Silicon cells, 156 mm square and weighing about 11 g, are moved from a stack to a belt that lies half a turn away about an upright axis, with both places centred 150 mm from it; 200 of the arms that carry the suction cups are needed a year. A lift-and-turn drive raises the arm by 25 mm and swings it through 180° at 240°/s with 1.9 N·m, and one cell should be picked while the one before is set down. The drive's spindle has a flat face 48 mm across with two M4 threads 34 mm apart and a 12 mm boss that rises through the arm to feed air tubes; each cell hangs on two cups with through stems M5, 78 mm apart on the arm's centre line, and neighbouring equipment begins 250 mm from the axis.

Picking and setting down at the same moment calls for an arm with two equal ends, which also balances it on the spindle. Cups sit 111 and 189 mm from the axis on each side. The arm is 402 mm long, and a cell's corners sweep a radius of 241 mm, inside the 250 mm allowed.

It is laser-cut from 6 mm 6061 plate, then drilled and tapped in a jig and anodised. The plate gives the M5 stems 6 mm of thread, and they pass right through to their tubes on top. The ends are 28 mm wide. The middle widens to about 58 mm, so there is metal around the two M4 screws, and a 13 mm hole lets the spindle's boss through. Two 4.5 mm holes, 17 mm to each side of the axis across the arm, take the M4 screws, without which it couldn't be fastened to the spindle. Four M5 threads run right through on its centre line, 111 and 189 mm from the axis on each side, as the cups have no other hold; the model shows them as 4.2 mm core holes.

Four slots 10 mm wide remove about 27 g from the swinging arm. Beside them 18 mm of width remains, and cell and cups, 0.27 N, bend it by only 0.27 x 150³/(3 x 69000 x 324) = 0.014 mm.

The model, in OpenSCAD:

```openscad
// Picker arm.

$fn = 96;

CELL = 156;
CUP_SPAN = CELL / 2;
PICKER_REACH = 150;  // a cell's corners sweep a radius of 241, short of the 250 at which neighbouring equipment begins
PLATE_T = 6;
PICKER_CUPS = [PICKER_REACH - CUP_SPAN / 2, PICKER_REACH + CUP_SPAN / 2];
SCREW_OFFSET = 17;  // of the spindle's M4 screws, to each side of the axis
M4_CLEAR = 4.5;
M5_CORE = 4.2;  // tapped M5 right through

eps = 0.01;

function unit(v) = v / norm(v);
function point(c) = [c[0], c[1]];

// The arc that rounds corner b = [u, v, radius] between its neighbours a and c
function round_corner(a, b, c) =
    let (
        p = unit(point(a) - point(b)),
        q = unit(point(c) - point(b)),
        r = b[2],
        h = acos(p * q) / 2,
        centre = point(b) + unit(p + q) * r / sin(h),
        start = point(b) + p * r / tan(h) - centre,
        from = atan2(start[1], start[0]),
        turn = sign(p[1] * q[0] - p[0] * q[1]) * (180 - 2 * h),
        n = ceil($fn * abs(turn) / 360)
    )
    [for (i = [0:n]) centre + r * [cos(from + turn * i / n), sin(from + turn * i / n)]];

// An outline of [u, v, radius], extruded
module prism(corners, height) {
    n = len(corners);
    linear_extrude(height)
        polygon([
            for (i = [0:n - 1])
                each round_corner(corners[(i + n - 1) % n], corners[i], corners[(i + 1) % n])
        ]);
}

module bore(d, height) {
    translate([0, 0, -eps])
        cylinder(d = d, h = height + 2 * eps);
}

// A slot along x, from u[0] to u[1] overall
module slot(u, width, height) {
    hull()
        for (x = [u[0] + width / 2, u[1] - width / 2])
            translate([x, 0, 0])
                bore(width, height);
}

// Double-ended: one end picks while the other drops
end = PICKER_CUPS[1] + 12;
outline = [
    [end, -14, 8], [end, 14, 8], [70, 14, 40], [0, 30, 40],
    [-70, 14, 40], [-end, 14, 8], [-end, -14, 8],
    [-70, -14, 40], [0, -30, 40], [70, -14, 40]
];

difference() {
    prism(outline, PLATE_T);
    bore(13, PLATE_T);
    for (a = [0, 180])
        rotate([0, 0, a]) {
            slot([55, PICKER_CUPS[0] - 15], 10, PLATE_T);
            slot([PICKER_CUPS[0] + 15, PICKER_CUPS[1] - 15], 10, PLATE_T);
            translate([0, SCREW_OFFSET, 0])
                bore(M4_CLEAR, PLATE_T);
            for (x = PICKER_CUPS)
                translate([x, 0, 0])
                    bore(M5_CORE, PLATE_T);
        }
}
```
